- Lower pivot of a robot hand's thumb, which the user swings by hand and which must stay where it is put.
- Heights from the underside of the wrist plate, in mm. The plate is 6 thick, with a 12 mm reamed hole.
- The thumb carrier's foot is at height 16.8. It has a 6 mm bore, 1.7 deep, and an M3 thread above it.
- Under the foot lies a friction washer 12 x 6.1 x 0.8.
- An M3 x 18 screw from below draws the foot down through disc springs. The springs are 8 across and 7 tall with their shim, and must not turn.
- Below the springs is a washer 8.3 across and 1 thick, with two tabs 1.85 wide, 9.9 over their ends.
- 580 N along the axis; 0.95 N m of friction to pass into the plate.
- 400 needed a year, for dry indoor use.

The springs need a housing and the thumb needs a pivot, and there are only 16.8 mm of height for both. One turned piece does both jobs. I use 303 stainless, which turns well and won't rust under the friction washer.

The spring chamber is bored 8.5 mm from below and ends under a roof 2.2 mm thick. The springs push up on this roof while the carrier is drawn down on it, so the 580 N closes within the pedestal and doesn't load its seat in the plate.

The seat is 12.04 mm, a press fit that passes on the 0.95 N m. Above it a 14 mm shoulder sets the height. The top face carries the whole friction washer, and a 5.94 mm spigot centres the carrier.

Two keyways 2 mm wide, 10.2 across, hold the washer's tabs, so the springs stand still. They leave 0.9 mm of wall in the seat, where the plate supports it.

The part in build123d (millimetres):

```python
"""Thumb pedestal."""

from build123d import *

PRESS = 0.02
LEAD_IN = 0.3
PLATFORM_T = 6
CARRIER_FOOT = [(0.8, 27), (4.4, 22, 2), (4.4, 16.8), (-4.5, 16.8), (-4.5, 26.3, 2), (-10.7, 33.2, 2)]
FOOT_H = CARRIER_FOOT[2][1]
PEDESTAL_D, PEDESTAL_SEAT_D, PEDESTAL_BORE, PEDESTAL_ROOF = 14, 12, 8.5, 2.2
SPIGOT_D = 6
SPIGOT_H = 1.5
FRICTION_T = 0.8
DISC_T = 0.5
DISC_H = 0.7
DISC_PAIRS = 6
DISC_SQUEEZE = 0.12  # of each pair: 580 N, which holds the swing with 0.95 N m
SHIM_T = 0.5
KEYWAY_W = 2
KEYWAY_SPAN = 10.2
CLEARANCE = {1.6: 1.8, 2: 2.2, 3: 3.2}
UP = (Align.CENTER, Align.CENTER, Align.MIN)


def outline(points):
    """A face through (u, v) or (u, v, corner radius)."""
    if sum(a[0] * b[1] - a[1] * b[0] for a, b in zip(points, [*points[1:], points[0]])) < 0:
        points = points[::-1]
    with BuildSketch() as sketch:
        Polygon(*[p[:2] for p in points], align=None)
        for u, v, r in (p for p in points if len(p) == 3):
            fillet(sketch.vertices().sort_by_distance((u, v, 0))[0], r)
    return sketch.sketch


def spun(points):
    """A body of revolution about z through (radius, z)."""
    with BuildPart() as part:
        with BuildSketch(Plane.XZ):
            add(outline(points))
        revolve(axis=Axis.Z)
    return part.part


def stepped(steps, lead_in=LEAD_IN):
    """(radius, z) of a shaft from its steps (diameter, from, to), both ends chamfered."""
    (r0, z0), *middle, (r1, z1) = [(d / 2, z) for d, *ends in steps for z in ends]
    return [(r0 - lead_in, z0), (r0, z0 + lead_in), *middle, (r1, z1 - lead_in), (r1 - lead_in, z1)]


def bored(profile, d=0):
    return spun([(d / 2, profile[0][1]), *profile, (d / 2, profile[-1][1])])


PEDESTAL_TOP = FOOT_H - FRICTION_T
SPRING_SEAT_H = PEDESTAL_TOP - PEDESTAL_ROOF
KEYED_TOP = SPRING_SEAT_H - SHIM_T - DISC_PAIRS * (DISC_H + DISC_T - DISC_SQUEEZE)
KEYWAY_TOP = KEYED_TOP + 0.6
PEDESTAL = stepped([(PEDESTAL_SEAT_D + 2 * PRESS, 0.5, PLATFORM_T), (PEDESTAL_D, PLATFORM_T, PEDESTAL_TOP), (SPIGOT_D - 0.06, PEDESTAL_TOP, FOOT_H + SPIGOT_H)])

with BuildPart() as pedestal:
    add(bored(PEDESTAL, CLEARANCE[3]))
    Cylinder(PEDESTAL_BORE / 2, SPRING_SEAT_H, align=UP, mode=Mode.SUBTRACT)
    with BuildSketch():
        SlotOverall(KEYWAY_SPAN, KEYWAY_W)
    extrude(amount=KEYWAY_TOP, mode=Mode.SUBTRACT)

result = pedestal.part
```
